- Couples two joints of a prosthetic middle finger: as the knuckle bends by 90°, this part must bend the middle joint by about 92°.
- Datum: the knuckle's hinge with the finger straight, x toward the fingertip, y toward the palm.
- It runs from a 2 mm pin at (4.26, −2.98), fixed in the knuckle, to a 2 mm pin at (49.93, 4.18), fixed in the middle segment. It turns on both.
- Hinge pins to pass: 3 mm at (0, 0) and 2.5 mm at (47, 0).
- Both joints give it a slit 2 mm wide. In the knuckle there is 2.4 mm of room round the pin's centre, and 1.7 mm beside the line between the pins.
- Load: 170 N of tension in a hard grip; 750 N once, if the finger is wrenched free.
- Open to dust and sweat.
- Quantity: 100 a year.

The two pins set the length: √(45.666² + 7.160²) = 46.22 mm between centres. The line crosses from the back of one joint to the palm side of the next, so gripping pulls on the strut and it can be a thin flat bar without buckling.

I laser-cut it from 1.5 mm 7075, which leaves 0.5 mm in the slits, and ream both eyes to 2.03 mm. Sweat pits bare 7075, so the strut is then anodised; a coat of 10 µm, half of it growth, narrows each eye by 2 × 0.005 = 0.01 mm, to 2.02 mm. More play would show at the fingertip.

The eyes have a 2.2 mm radius. Beside each pin 2 × 1.19 × 1.5 = 3.6 mm² is left: 750 / 3.6 = 210 MPa of the 503 that the alloy bears, and 47 MPa in a hard grip.

The bar between is 3 mm wide, 4.5 mm² in section, so the eyes stay the weakest place. In a closed fist it passes the knuckle's hinge pin with about 0.76 mm to spare. The shoulders are filleted with a 3 mm radius.

CAD program (FreeCAD, mm):

```python
"""Long finger strut. The origin is the centre of the eye on the knuckle's pin, on one face of the bar; x runs to the other eye, z through the thickness."""

import math
import FreeCAD as App
import Part
from FreeCAD import Vector

PIN_RUN = 0.02  # an eye is this much wider than the pin on which it turns: the play of all pins adds up at the fingertip
KNUCKLE_ANCHOR = (5.2, -35)
MIDDLE_JOINT_LUG = (5.1, 55)
LINK_PIN = 2
SHEET = 1.5  # struts, links and levers
STRUT_W = 3
STRUT_EYE = 2.2
MIDDLE_FINGER_FIRST = 47


def polar(radius, angle):
    return Vector(radius * math.cos(math.radians(angle)), radius * math.sin(math.radians(angle)), 0)


def strut_length(span, anchor, lug):
    """From the inner joint's anchor to the outer joint's lug, with the digit open."""
    return (Vector(span, 0, 0) + polar(*lug) - polar(*anchor)).Length


def bar_outline(length, eyes, width):
    """Two eyes joined by a narrower bar, with filleted shoulders."""
    ends = []
    corners = []
    for x, radius, inward in ((0, eyes[0], 1), (length, eyes[1], -1)):
        # the fillet's radius is the bar's width
        rise = 1.5 * width
        reach = math.sqrt((radius + width) ** 2 - rise ** 2)
        eye = Vector(x, 0, 0)
        centre = Vector(x + inward * reach, rise, 0)
        on_eye = eye + (centre - eye) * (radius / (radius + width))
        on_bar = Vector(centre.x, width / 2, 0)
        inside = (on_eye + on_bar) * 0.5 - centre
        middle = centre + inside * (width / inside.Length)
        first, last = [
            [Vector(p.x, side * p.y, 0) for p in (on_bar, middle, on_eye)] for side in (inward, -inward)
        ]
        ends.append([
            Part.Arc(first[0], first[1], first[2]).toShape(),
            Part.Arc(first[2], Vector(x - inward * radius, 0, 0), last[2]).toShape(),
            Part.Arc(last[2], last[1], last[0]).toShape(),
        ])
        corners += [first[0], last[0]]
    lower = Part.LineSegment(corners[1], corners[2]).toShape()
    upper = Part.LineSegment(corners[3], corners[0]).toShape()
    return Part.Face(Part.Wire(ends[0] + [lower] + ends[1] + [upper]))


def bar(length, eyes, width, pins):
    part = bar_outline(length, eyes, width).extrude(Vector(0, 0, SHEET))
    for x, pin in zip((0, length), pins):
        part = part.cut(Part.makeCylinder((pin + PIN_RUN) / 2, SHEET + 2, Vector(x, 0, -1)))
    return part


def make_long_finger_strut():
    length = strut_length(MIDDLE_FINGER_FIRST, KNUCKLE_ANCHOR, MIDDLE_JOINT_LUG)
    return bar(length, (STRUT_EYE, STRUT_EYE), STRUT_W, (LINK_PIN, LINK_PIN))


result = make_long_finger_strut()
Part.show(result)
```
